What it does: presses a floor robot's front squeegee blade against the squeegee's body, evenly along its length, and comes off when the blade is changed.

- Datum: centreline x, drive axle y (forward negative), floor z.
- The body's front face is an arc of 1,140 mm radius that stands at y 204 in the middle. It spans x ±238 and z 14 to 34.
- The blade is rubber, 2 mm thick, and stands from the floor up to z 33.
- M3 threads in the body at x ±55, ±163 and ±212, all at z 22, square to the arc. The screw heads are 2.4 mm high.
- Each rear caster sweeps a circle of 40.4 mm radius about (±160, 142). The body moves up to 0.5 mm toward it as the blades drop.
- The blade's lower edge must stay free to bend.
- It is wet with detergent every day. Technicians remove it with a screwdriver. 2,500 a year.

At the casters there are 9.8 mm between the body and the swinging wheels. The blade takes 2 and the screw heads 2.4, so a strip 3 mm thick leaves 2.4 mm clear, or about 2 with the blades at their lowest.

I mould it in nylon with 30% glass. It doesn't rust in detergent, and the glass keeps it stiff between screws that are up to 110 mm apart. The strip is moulded to the curve, with 1,138 mm radius on the blade's side. A straight strip would have to be bent in by its screws and would press unevenly.

It covers z 11 to 33, a height of 22 mm with the screws in the middle. The body backs the blade only from z 14 up, 8 mm below the screws and 11 above, so the grip is hardest at the body's lower edge, where the blade bends. Below the strip 11 mm of blade are free to bend forward, and below the body 14 mm to bend rearward.

The length is 460 mm, which runs 18 mm past the last screws and ends 8 mm short of the body's tips. The six holes are slots, 3.4 mm high and 4.5 mm long, that run through the strip the way the mould opens. It opens fore and aft, and the last screws, square to the arc, lean 10.7° from that, or 0.6 mm over the strip's thickness. Round holes that lean with them would lock plain pins in the mould. The leaning screws need 3.5 mm of the slots' length, the rest lets the nylon swell when wet, and the 5.6 mm heads still bear above and below. Nothing is trapped or bonded: six screws out, and the blade is free.

The part in build123d (millimetres):

```python
"""Front clamp strip."""

import math
from build123d import *

SIDES = (1, -1)
CLEAR3 = 3.4
REAR_ARC, FRONT_ARC = (231, 685), (204, 1140)       # y in the middle, and radius, of the beam's faces
BEAM_HALF = 238
BLADE = 2
CLAMP = 3
CLAMP_Z = (11, 33)
CLAMP_SCREW_Z = 22
SLOT = (4.5, CLEAR3)                # length and height; cut along y, as the mould opens, with room for the leaning screws
REAR_SCREWS_X, FRONT_SCREWS_X = (55, 163, 226), (55, 163, 212)


def spot(axis, u, v, w):
    """The point at (u, v) across the axis and w along it; u, v are (y, z), (x, z) or (x, y)."""
    return Vector({"x": (w, u, v), "y": (u, w, v), "z": (u, v, w)}[axis])


def outline(axis, points, w):
    """A closed wire across the axis. A third figure rounds a corner; "arc" marks the middle of an arc."""
    at = [spot(axis, p[0], p[1], w) for p in points]
    marks = [p[2] if len(p) > 2 else 0 for p in points]
    ends = []
    for k, (p, r) in enumerate(zip(at, marks)):
        if r and r != "arc":
            a, b = (at[k - 1] - p).normalized(), (at[(k + 1) % len(at)] - p).normalized()
            half = math.acos(a.dot(b)) / 2
            ends.append((p + a * (r / math.tan(half)), p + (a + b).normalized() * (r / math.sin(half) - r), p + b * (r / math.tan(half))))
        else:
            ends.append((p, None, p))
    edges = []
    for k, (first, middle, last) in enumerate(ends):
        after = (k + 1) % len(at)
        if middle is not None:
            edges.append(Edge.make_three_point_arc(first, middle, last))
        if marks[after] == "arc":
            edges.append(Edge.make_three_point_arc(last, at[after], ends[(after + 1) % len(at)][0]))
        elif marks[k] != "arc" and (ends[after][0] - last).length > 1e-5:
            edges.append(Edge.make_line(last, ends[after][0]))
    return Wire(edges)


def rect(u0, u1, v0, v1, r=0):
    return [(u0, v0, r), (u1, v0, r), (u1, v1, r), (u0, v1, r)]


def oval(width, height, u=0, v=0):
    return rect(u - width / 2, u + width / 2, v - height / 2, v + height / 2, min(width, height) / 2)


def prism(axis, points, start, end):
    return Solid.extrude(Face(outline(axis, points, start)), spot(axis, 0, 0, end - start))


def block(x0, x1, y0, y1, z0, z1):
    return prism("z", rect(x0, x1, y0, y1), z0, z1)


def on_arc(arc, x, out, way):
    """A place at the height of the clamp screws whose z points out of the beam; way is 1 behind it and -1 ahead."""
    turn = math.degrees(math.asin(x / arc[1]))
    return Pos(0, arc[0] - arc[1], CLAMP_SCREW_Z) * Rot(0, 0, -turn) * Pos(0, arc[1] + way * out, 0) * Rot(-way * 90, 0, 0)


def clamp_places(way, out=0):
    arc, places = (REAR_ARC, REAR_SCREWS_X) if way > 0 else (FRONT_ARC, FRONT_SCREWS_X)
    return [on_arc(arc, s * x, out, way) for s in SIDES for x in places]


def band(arc, way, near, far, half, low, high):
    """A curved strip on one face of the beam, with radial ends."""
    turn = math.degrees(math.asin(half / arc[1]))
    section = Face(outline("x", rect(arc[1] + way * near, arc[1] + way * far, low, high), 0))
    return Pos(0, arc[0] - arc[1], 0) * Rot(0, 0, -turn) * Solid.revolve(section, 2 * turn, Axis.Z)


def clamp_strip(arc, way, half):
    body = band(arc, way, BLADE, BLADE + CLAMP, half + 4, *CLAMP_Z) & block(-half, half, 100, 300, 0, 50)
    return body - [prism("y", oval(*SLOT, place.position.X, CLAMP_SCREW_Z), 100, 300) for place in clamp_places(way, BLADE + CLAMP / 2)]


with BuildPart() as clamp:
    add(clamp_strip(FRONT_ARC, -1, BEAM_HALF - 8))

result = clamp.part
```
